Background: in a hotel delivery robot, two of these carry the upper deck on the base plate, one ahead of the drive wheels and one behind. Positions are from the robot's centre.

- The deck's underside lies 70.96 mm above the base plate.
- Four M5 screws go down into the base, 98 mm from the wheel axis and 87 and 166 mm to each side. They are driven from above.
- Two M5 deck screws come from above at 98 mm, 125 to each side, and need a thread here.
- Screw heads 9.5 mm across hang under the deck at 98 mm: 166 to each side at the front, 70 at the rear. One part must suit both ends.
- At the rear, two 5.5 mm screw heads also hang under the deck, 112 mm from the wheel axis and 162 to each side.
- Cables cross up to 102 mm either side of centre, 22 to 52 mm above the base plate.
- The suspension needs everything nearer the axis than 75 mm.
- Load: 440 N each, with a bump.
- 4,000 a year, indoors.

The part has to join two parallel plates, stay open in the middle and take screws from above only. A channel on its side does that from one piece of 2.66 mm galvanised steel, laser-cut and folded twice.

The web stands 80 mm from the axis and the 28 mm flanges point away from the wheels, which puts the screw line 18 mm from the web's back. A 220 x 40 mm window passes the cables. The load bears 17 mm off the web, which is weakest where the window leaves 136 mm of its length: 440 x 17 / (136 x 2.66² / 6) = 47 MPa, which is low.

The lower flange has four plain 5.5 mm holes. The upper one carries two M5 clinch nuts for the deck. It also has 11 mm holes at 166 mm and slots from 64.5 to 92.5 mm. These pass the driver to the lower screws and clear the 9.5 mm heads under the deck at either end, so both ends use the same part.

The 5.5 mm heads under the deck set the flanges' length. At the rear the upper one ends 108 mm from the axis, 1.25 mm short of these heads. A 29 mm flange would leave only 0.25 mm, and the deck screws' play of 0.25 mm in their holes can use that up.

The part in FreeCAD (millimetres):

```python
"""Bulkhead. A channel between base plate and deck. It lies on its web; the flange at +x is the upper one."""

import FreeCAD as App
import Part
from FreeCAD import Vector

SIDES = (1, -1)
PLATE = 3.04
SHEET = 2.66
CLEAR = {2: 2.4, 2.5: 2.9, 3: 3.4, 4: 4.5, 5: 5.5, 6: 6.6, 10: 10.5}
CLINCH = {3: 4.2, 4: 5.4, 5: 6.4}
BASE_Z = 86
DECK_Z = 160
BASE_TOP = BASE_Z + PLATE
BULKHEAD_X, BULKHEAD_FLANGE, BULKHEAD_W, BULKHEAD_WINDOW = 80, 28, 356, (220, 40)  # the flange ends short of the 5.5 mm screw heads under the deck
BULKHEAD_H = DECK_Z - BASE_TOP
UPRIGHT_X = 98
FRONT_UPRIGHT_Y = 166
REAR_UPRIGHT_Y = 70
TRAY_SCREW_Y = 87
DECK_SCREW_Y = 125


def folded(height, flange, t, width):
    """A channel of sheet, bent at an inside radius of one thickness. Its web lies on z = 0; it is centred on y = 0."""
    blocks = []
    for inset, radius in ((0, 2 * t), (t, t)):
        block = Part.makeBox(height - 2 * inset, width, flange, Vector(-height / 2 + inset, -width / 2, inset))
        bends = [e for e in block.Edges
                 if abs(e.CenterOfMass.z - inset) < 0.01 and abs(e.CenterOfMass.y) < 0.01]
        blocks.append(block.makeFillet(radius, bends))
    outside, inside = blocks
    return outside.cut(inside)


def holes(d, x, points):
    """Round holes at the (y, z) points, through the flange that starts at x."""
    return [Part.makeCylinder(d / 2, SHEET, Vector(x, y, z), Vector(1, 0, 0)) for y, z in points]


def slot(d, x, y1, y2, z):
    """A slot between the centres y1 < y2, through the flange that starts at x."""
    r = d / 2
    outline = Part.Wire([
        Part.LineSegment(Vector(x, y1, z - r), Vector(x, y2, z - r)).toShape(),
        Part.Arc(Vector(x, y2, z - r), Vector(x, y2 + r, z), Vector(x, y2, z + r)).toShape(),
        Part.LineSegment(Vector(x, y2, z + r), Vector(x, y1, z + r)).toShape(),
        Part.Arc(Vector(x, y1, z + r), Vector(x, y1 - r, z), Vector(x, y1, z - r)).toShape(),
    ])
    return Part.Face(outline).extrude(Vector(SHEET, 0, 0))


half, reach = BULKHEAD_H / 2, UPRIGHT_X - BULKHEAD_X
channel = folded(BULKHEAD_H, BULKHEAD_FLANGE, SHEET, BULKHEAD_W)

length, breadth = BULKHEAD_WINDOW
window = Part.makeBox(breadth, length, SHEET, Vector(-breadth / 2, -length / 2, 0))
window = window.makeFillet(10, [e for e in window.Edges if abs(e.CenterOfMass.z - SHEET / 2) < 0.01])

cuts = [window]
cuts += holes(CLEAR[5], -half, [(side * y, reach) for y in (TRAY_SCREW_Y, FRONT_UPRIGHT_Y) for side in SIDES])

# deck screws; room for a driver and for the 9.5 mm screw heads under the deck
cuts += holes(CLINCH[5], half - SHEET, [(side * DECK_SCREW_Y, reach) for side in SIDES])
cuts += holes(11, half - SHEET, [(side * FRONT_UPRIGHT_Y, reach) for side in SIDES])
cuts.append(slot(11, half - SHEET, REAR_UPRIGHT_Y, TRAY_SCREW_Y, reach))
cuts.append(slot(11, half - SHEET, -TRAY_SCREW_Y, -REAR_UPRIGHT_Y, reach))

result = channel.cut(cuts).removeSplitter()
Part.show(result)
```
